Please design the straight member between shoulder and elbow of a welding robot's arm. 200 a year.

At each end sits a turned fitting with a shoulder at least 110 mm across. The two shoulders face each other 432 mm apart. From each, a sleeve reaches 30 mm into your piece; its outside will be turned to suit you. Each sleeve has two opposite 4 mm pin holes, 10 mm from its shoulder and in line with those at the other end. A jig holds both fittings in line while they are bonded into your piece with epoxy and pinned; the bond carries the bending.

Bought cable clamps for 110 mm pipe grip it outside. Power and signal wires, 4.5 mm thick together, run inside.

It bears 260 N m of bending all day and 433 N m at peaks. Under the 260 its ends may tilt by no more than 2 mrad to each other, or the torch wanders. Every kilogram here costs shoulder torque.

Stiffness sets the wall, not strength. A 110 mm tube with 3 mm of wall has a second moment of 1.44 million mm⁴. In aluminium, 260 N m then tilts the ends by 260,000 x 432 / (69,000 x 1.44 million) = 1.1 mrad. A 1.5 mm wall would give 2.2 and miss the limit. A 2 mm wall would pass with 1.6 and weigh 0.4 kg less, but some 0.3 m from the shoulder's axis that saves only about 1 N m of the 260. The third millimetre is spent on a steadier torch. At 433 N m the bending stress is 16 MPa away from the holes, so 6061-T6 has plenty in hand. The tube weighs 1.2 kg.

Since the jig sets the fittings' line, the ends need no machining: the tube is sawn to 432 mm. Four 4 mm holes are reamed for the pins, two opposite each other 10 mm from each end. They come where the sleeves back the wall.

CAD program (CadQuery, mm):

```python
"""Upper arm tube."""

import cadquery as cq

UPPER_ARM = 612
BRANCH_STUB = 11
MEDIUM_RADIUS = 58
LARGE_RADIUS = 75
UPPER_TUBE = 110
TUBE_WALL = 3
ROOT_FLARE, END_COLLAR = 20, 5
TUBE_PIN, TUBE_PIN_AT = (4, 8), 10                  # two lie flush in each end of a tube, so far from it


def tube_length(span, root, end):
    return span - (root + BRANCH_STUB) - (end + BRANCH_STUB) - ROOT_FLARE - END_COLLAR


UPPER_LENGTH = tube_length(UPPER_ARM, LARGE_RADIUS, MEDIUM_RADIUS)


def make_tube(tube, length):
    pin_holes = (
        cq.Workplane("YZ")
        .pushPoints([(0, TUBE_PIN_AT), (0, length - TUBE_PIN_AT)])
        .circle(TUBE_PIN[0] / 2)
        .extrude(tube, both=True)
    )
    return (
        cq.Workplane("XY")
        .circle(tube / 2)
        .circle(tube / 2 - TUBE_WALL)
        .extrude(length)
        .cut(pin_holes)
    )


result = make_tube(UPPER_TUBE, UPPER_LENGTH)
```
